At the root of a small robot's lifting boom, one block must serve as the bearing and as the lever that the lift link pulls. One is needed a year.

Datum: the pivot, x outward, z up, in mm.

- It fills the gap between two side plates, 14 apart, which span z -7 to 14. Above z = 5 both are cut away from their rear end to x = 9, as room for the link. The channel's floor begins at x = 22.
- Pivot: a fixed brass sleeve, 4.95 across. The boom turns 45° on it, by hobby use, with no regular oiling.
- Two 3 mm steel pins at (12, 0) and (17, 7) carry the load into the side plates.
- A third 3 mm pin, 11 from the pivot at (3.85, 10.30), takes the link. It stands out of one face, and the link pulls 2 from that face.
- Link force: 41 N in use, 129 N if the servo stalls with the boom near level.
- A fixed lid lies 17.5 above the pivot.

Bearing and lever in one block set the hole positions against each other, with no joint between them. Acetal runs on brass without regular oil, and it grips a pressed pin. For one piece it is milled from a block, its holes are reamed, and it is then turned over and faced to 14 mm.

The bore is 5 mm, which gives 0.05 mm of play on the sleeve. At stall the mean bearing pressure is 129 N / (5 × 14) mm² = 1.8 MPa, and the link's offset raises it to about 9 MPa at one edge.

The three pin holes are 2.97 mm, so a 3 mm pin stretches the acetal by 1 % and stays put. The link pin is the hard one, as it is pulled beyond the face. With about 12 mm of it in the block, the pressure at the face peaks near 17 MPa at stall.

The outline follows the side plates, except at their notch, where the block stands full height to hold the link pin. It has a 7 mm radius under the pivot. Its upper rear corner is 15.7 mm from the pivot, so it turns under the lid with 1.8 mm to spare.

The model, in CadQuery:

```python
"""Boom knuckle. Fills the boom's root: its bore is the boom's bearing, and the link's pin stands out of its side.

It is drawn lying down, from the pivot: x is outward, y is up (the brief's z), and z runs across the boom from the face with the link's pin.
"""

import math
import cadquery as cq

PLY = 3
PIVOT_D = 5
BOOM_W = 20
LEVER, LEVER_LEAN = 11, 20.5  # from the boom's pivot to the link's pin
LEVER_PIN = (LEVER * math.sin(math.radians(LEVER_LEAN)), LEVER * math.cos(math.radians(LEVER_LEAN)))
PIN_SEAT_D = 2.97
BOOM_TOP = 14
BOOM_ROOT_R = 7
BOOM_INSIDE = BOOM_W - 2 * PLY
KNUCKLE_L = 22
KNUCKLE_PINS = [(12, 0), (17, 7)]


def boom_outline(*lower_edge):
    """The root that turns about the pivot, then along the lower edge to the tip and back along the top."""
    mid = -BOOM_ROOT_R * math.sqrt(0.5)
    return (
        cq.Workplane("XY")
        .polyline([(0, -BOOM_ROOT_R), *lower_edge, (lower_edge[-1][0], BOOM_TOP), (-BOOM_ROOT_R, BOOM_TOP), (-BOOM_ROOT_R, 0)])
        .threePointArc((mid, mid), (0, -BOOM_ROOT_R))
        .close()
    )


knuckle = (
    boom_outline((KNUCKLE_L, -BOOM_ROOT_R))
    .pushPoints([(0, 0)])
    .circle(PIVOT_D / 2)
    .pushPoints(KNUCKLE_PINS + [LEVER_PIN])
    .circle(PIN_SEAT_D / 2)
    .extrude(BOOM_INSIDE)
)

result = knuckle
```
